- 500 a year, indoors, inside an instrument case.
- The part carries a tilting display frame on two M3 pivot screws and holds the stops that limit its tilt.
- Datum: middle of the pivot axis; x rearwards, z up.
- Display frame: 125 mm wide over its cheeks, which rub on this part to hold the angle.
- Stops: one M3 screw at each side, at x = 4, z = −12, its tip pointing inwards into the cheek.
- Case base: top face at z = −73. Two M3 screws come up through it at x = 29, 22 mm to each side of the middle.
- Front wall: its inner face is at x = −7. Its foot flange lies on the base as far back as x = 11.5.
- Users pull the frame with up to 14 N, 53 mm below the pivots.

Two pivots either side of a 125 mm frame call for a U: a floor on the base and two upright arms, 125 mm apart inside. I punch and bend it from 1.5 mm DC01 steel and zinc plate it.

The floor can't run forward under the pivots, because the front wall's flange is there. It starts at x = 14, which is 2.5 mm behind the flange. Each arm reaches forward only near its top, to x = −5.5, and so carries the pivot hole above the flange and stays 1.5 mm behind the wall.

The pivot holes are 3.2 mm. The stop screws and base screws need thread, and 1.5 mm of sheet gives only three turns of M3. Drawn collars add 1.3 mm, for 2.8 mm of thread. At the stops the collars stand outwards, so the inner faces stay flat for the cheeks.

The part in CadQuery (millimetres):

```python
"""Display yoke. x rearwards, z up. The origin lies under the case's front right corner,
so the brief's datum, the middle of the pivot axis, is at (10, 156.5, 82.5)."""

import cadquery as cq

T, BEND = 1.5, 1.5  # sheet, and its inner bend radius
CORNER = T + BEND
FOOT_H = 8
FLOOR = FOOT_H + T
COLLAR_H = 1.3
BEZEL_Y = 156.5
BEZEL_W = 125
PIVOT_X = 10
PIVOT_Z = 82.5
YOKE_X = (24, 54)
STOP_X, STOP_Z = 4, -12  # a screw tip, from the pivot, ends the tilt both ways
YOKE_SCREWS = [(sum(YOKE_X) / 2, BEZEL_Y + y) for y in (-22, 22)]

width = BEZEL_W + 2 * T
sides, top = (BEZEL_Y - width / 2, BEZEL_Y + width / 2), PIVOT_Z + 6
depth = YOKE_X[1] - YOKE_X[0]

# Folded sheet: a floor with an arm on each side
inside = (
    cq.Workplane("XY", origin=(YOKE_X[0], sides[0] + T, FLOOR + T))
    .box(depth, BEZEL_W, top - FLOOR - T, centered=False)
    .edges("|X and <Z")
    .fillet(BEND)
)
yoke = (
    cq.Workplane("XY", origin=(YOKE_X[0], sides[0], FLOOR))
    .box(depth, width, top - FLOOR, centered=False)
    .edges("|X and <Z")
    .fillet(CORNER)
    .cut(inside)
)

# Ears that reach forward to the pivots
ear_x, ear_z = PIVOT_X - 5.5, PIVOT_Z + STOP_Z - 6
for y in (sides[0], sides[1] - T):
    ear = cq.Workplane("XY", origin=(ear_x, y, ear_z)).box(
        YOKE_X[0] - ear_x, T, top - ear_z, centered=False
    )
    yoke = yoke.union(ear)

# Pivot holes
yoke = yoke.cut(
    cq.Workplane("XZ", origin=(PIVOT_X, sides[1], PIVOT_Z)).circle(3.2 / 2).extrude(width)
)

# Drawn collars, tapped M3, for the stop screws; they stand outwards
stop_x, stop_z = PIVOT_X + STOP_X, PIVOT_Z + STOP_Z
for y, length in ((sides[0] + T, T + COLLAR_H), (sides[1] - T, -T - COLLAR_H)):
    yoke = yoke.union(
        cq.Workplane("XZ", origin=(stop_x, y, stop_z)).circle((3 + T) / 2).extrude(length)
    )
yoke = yoke.cut(
    cq.Workplane("XZ", origin=(stop_x, sides[1] + COLLAR_H, stop_z))
    .circle(3 / 2)
    .extrude(width + 2 * COLLAR_H)
)

# Drawn collars, tapped M3, in the floor
floor_screws = cq.Workplane("XY", origin=(0, 0, FLOOR)).pushPoints(YOKE_SCREWS)
yoke = yoke.union(floor_screws.circle((3 + T) / 2).extrude(T + COLLAR_H))
yoke = yoke.cut(floor_screws.circle(3 / 2).extrude(T + COLLAR_H, combine=False))

result = yoke
```
